Four small pump motors stand in a row across the belly of a spraying drone, open to the wind and to splashes from ahead. They need a cover at the front and both ends. Datum: the middle of the motor row, x backward, z up from the tray's underside.

- Motors: 28 mm across, 60 mm high from z = 0; the outer ones at y = ±76.5.
- Tray: its floor reaches z = 2. Its side walls' outer faces lie at y = ±112, with M3 nuts at x = 8, z = 20 and z = 59.
- Frame's underside: z = 78.5.
- Leads leave the motors at the back.
- Load: about 2 N of wind at 15 m/s.
- Water must run out, and warm air must escape.
- One per drone, 4,000 a year.

With 2 N of wind, stiffness in the hand matters more than strength. I laser-cut 1 mm 5052 sheet and bend it twice into a U, on a 2 mm radius, which this alloy takes without cracking. No forming tool has to be paid for, and anodising protects it.

The front stands 17 mm ahead of the motors' centres, so its inner face clears them by 2 mm. The two sides fit over the tray's walls and reach back 37 mm, past the nuts. Two screws a side hold each one flat, so the cover comes off for a look at the motors while the tray stays in place.

It is 61 mm high, from z = 9 to z = 70. That leaves a 7 mm slot above the tray's floor, where water runs out, and 8.5 mm under the frame for warm air. The back stays open for the leads. The corners are rounded by 4 mm and the edges brushed, as hands reach in here.

The part in build123d (millimetres):

```python
"""Pump shroud.

The constants count from the drone's origin: the middle of the motor row is at x = -92, the tray's underside at z = 142.
The solid lies on its left side: x runs down its height, y forward from its back edge, z across to the right side.
"""

import math
from collections import namedtuple
from build123d import *

CLEAR = {2: 2.4, 3: 3.4, 4: 4.5}
EDGE_BREAK = 0.3  # brushed off the cut edges
PIN_D = 5
SHEET_R = 2
TRAY_Y = 112
SHROUD_T, SHROUD_X, SHROUD_BACK, SHROUD_LOW, SHROUD_HIGH = 1, -109, -72, 151, 212
SHROUD_SCREWS = [(-84, 162), (-84, 201)]  # x, z


def rectangle(length, width, radius=0, x=0, y=0):
    return [(x + i * length / 2, y + j * width / 2, radius) for i, j in ((-1, -1), (1, -1), (1, 1), (-1, 1))]


def outline(corners, plane=Plane.XY, inset=0, holes=()):
    """A sketch through corners (x, y) or (x, y, radius), less round holes (x, y, d)."""
    points = [corner[:2] for corner in corners]
    clockwise = sum(p[0] * q[1] - q[0] * p[1] for p, q in zip(points, points[1:] + points[:1])) < 0
    with BuildSketch(plane) as sketch:
        with BuildLine():
            Polyline(points[::-1] if clockwise else points, close=True)
        make_face()
        for x, y, *radius in corners:
            if any(radius):
                fillet(sketch.vertices().sort_by_distance((x, y, 0))[0], radius[0])
        if inset:
            offset(amount=-inset, kind=Kind.INTERSECTION)
        for x, y, d in holes:
            with Locations((x, y)):
                Circle(d / 2, mode=Mode.SUBTRACT)
    return sketch.sketch


def break_edges(builder, thickness):
    """Chamfers a sheet's cut edges on both faces; holes for screws, pins and clinch nuts keep theirs."""
    cut = builder.edges().filter_by(lambda edge: edge.radius > PIN_D if edge.is_closed else abs(edge.length - thickness) > 0.001)
    chamfer(cut, EDGE_BREAK)


Bend = namedtuple("Bend", "start angle radius k length")
Blank = namedtuple("Blank", "corners holes thickness bends")


def bend(start, angle, radius, thickness):
    k = 0.38 if radius <= thickness else 0.43
    return Bend(start, angle, radius, k, math.radians(abs(angle)) * (radius + k * thickness))


def flats(blank):
    """Where the flat's own frame lies for each face of a bent blank."""
    places = [Location()]
    for b in blank.bends:
        height = blank.thickness + b.radius if b.angle > 0 else -b.radius
        places.append(places[-1] * Pos(0, b.start, height) * Rot(b.angle, 0, 0) * Pos(0, -b.start - b.length, -height))
    return places


def fold(blank):
    """Extrudes the faces of a blank and revolves its bends, which all run along x."""
    flat = outline(blank.corners, holes=blank.holes)
    edges = [-1000, *[v for b in blank.bends for v in (b.start, b.start + b.length)], 1000]
    bands = [flat & outline(rectangle(2000, high - low, y=(low + high) / 2)) for low, high in zip(edges, edges[1:])]
    for place, face in zip(flats(blank), bands[::2]):
        extrude(place * face, blank.thickness, dir=Plane(place).z_dir)
    for place, zone, b in zip(flats(blank), bands[1::2], blank.bends):
        box, way = zone.bounding_box(), math.copysign(1, b.angle)
        section = outline(rectangle(box.size.X, blank.thickness, 0, box.center().X, blank.thickness / 2), Plane.XZ.offset(-b.start))
        axis = Axis((0, b.start, blank.thickness + b.radius if way > 0 else -b.radius), (way, 0, 0))
        revolve(place * section, axis.located(place), abs(b.angle))


def pump_shroud_blank():
    """A cover round the pump motors; its flat starts as the left side."""
    outside = SHEET_R + SHROUD_T
    side, front = SHROUD_BACK - SHROUD_X - outside, 2 * (TRAY_Y - SHEET_R)
    first = bend(side, 90, SHEET_R, SHROUD_T)
    second = first._replace(start=side + first.length + front)
    length = second.start + second.length + side
    holes = [(z, v, CLEAR[3]) for x, z in SHROUD_SCREWS for v in (SHROUD_BACK - x, length - SHROUD_BACK + x)]
    return Blank(rectangle(SHROUD_HIGH - SHROUD_LOW, length, 4, (SHROUD_LOW + SHROUD_HIGH) / 2, length / 2), holes, SHROUD_T, [first, second])


blank = pump_shroud_blank()

with BuildPart() as sheet:
    fold(blank)
    break_edges(sheet, blank.thickness)

result = sheet.part
```
